Please close the round service opening in a robot's elbow housing, through which fitters change a motor. Heights count outward from the housing's machined face.

The opening is a 160 mm bore. Its mouth has a recess 165 mm across and 1.6 deep, which holds a 2 mm O-ring that the cover must squeeze. Six M5 threads lie on a 176 mm circle. The motor's rear end, 134 mm across its corners, stands 3 mm out of the opening on its centre line and must not be touched.

The room behind is dry and must stay so in water spray and wet fibre. Nothing loads the cover except an occasional knock or a hand. It comes off a few times in the robot's life. 300 a year.

The motor stands 3 mm proud, so a flat plate would touch it. I make the cover a shallow dish whose inner floor lies 7 mm above the face, which leaves 4 mm to the motor. The hollow is 144 mm wide at its floor and clears the corners by 5 mm.

Everything on it is round, so it is turned from aluminium 6061, drilled and painted. At 300 a year that needs no pattern or press tool.

A 159.8 mm spigot, 3 mm deep, centres it in the bore. The 188 mm flange is flat underneath and closes the O-ring's recess, and metal-to-metal contact sets the squeeze. It is 5 mm thick under the six screws.

The crown is also 5 mm thick, enough for a knock. Its outer edge slopes from 162 to 150 mm, which leaves the screw heads free.

CAD program (OpenSCAD, mm):

```openscad
// Side cover.

$fn = 96;
eps = 0.01;

side_opening = 160;
edge = 0.5;  // chamfer of the square corners

spigot_d = side_opening - 0.2;
spigot_height = 3;
flange_d = 188;
flange_thickness = 5;
dome_d = 162;
dome_top_d = 150;
height = 12;

inside_d = 152;
inside_top_d = 144;
inside_cone_z = 3;
inside_top_z = 7;

screw_circle = 176;
screw_count = 6;
screw_clearance = 5.5;  // M5

module body() {
    rotate_extrude($fn = 360)
        polygon([
            // outside
            [spigot_d / 2 - edge, -spigot_height],
            [spigot_d / 2, -spigot_height + edge],
            [spigot_d / 2, 0],
            [flange_d / 2 - edge, 0],
            [flange_d / 2, edge],
            [flange_d / 2, flange_thickness - edge],
            [flange_d / 2 - edge, flange_thickness],
            [dome_d / 2, flange_thickness],
            [dome_top_d / 2, height],
            [0, height],
            // inside
            [0, inside_top_z],
            [inside_top_d / 2, inside_top_z],
            [inside_d / 2, inside_cone_z],
            [inside_d / 2, -spigot_height + edge],
            [inside_d / 2 + edge, -spigot_height]
        ]);
}

module clearance_holes() {
    for (k = [0 : screw_count - 1])
        rotate([0, 0, k * 360 / screw_count])
            translate([screw_circle / 2, 0, -eps])
                cylinder(d = screw_clearance, h = flange_thickness + 2 * eps);
}

difference() {
    body();
    clearance_holes();
}
```
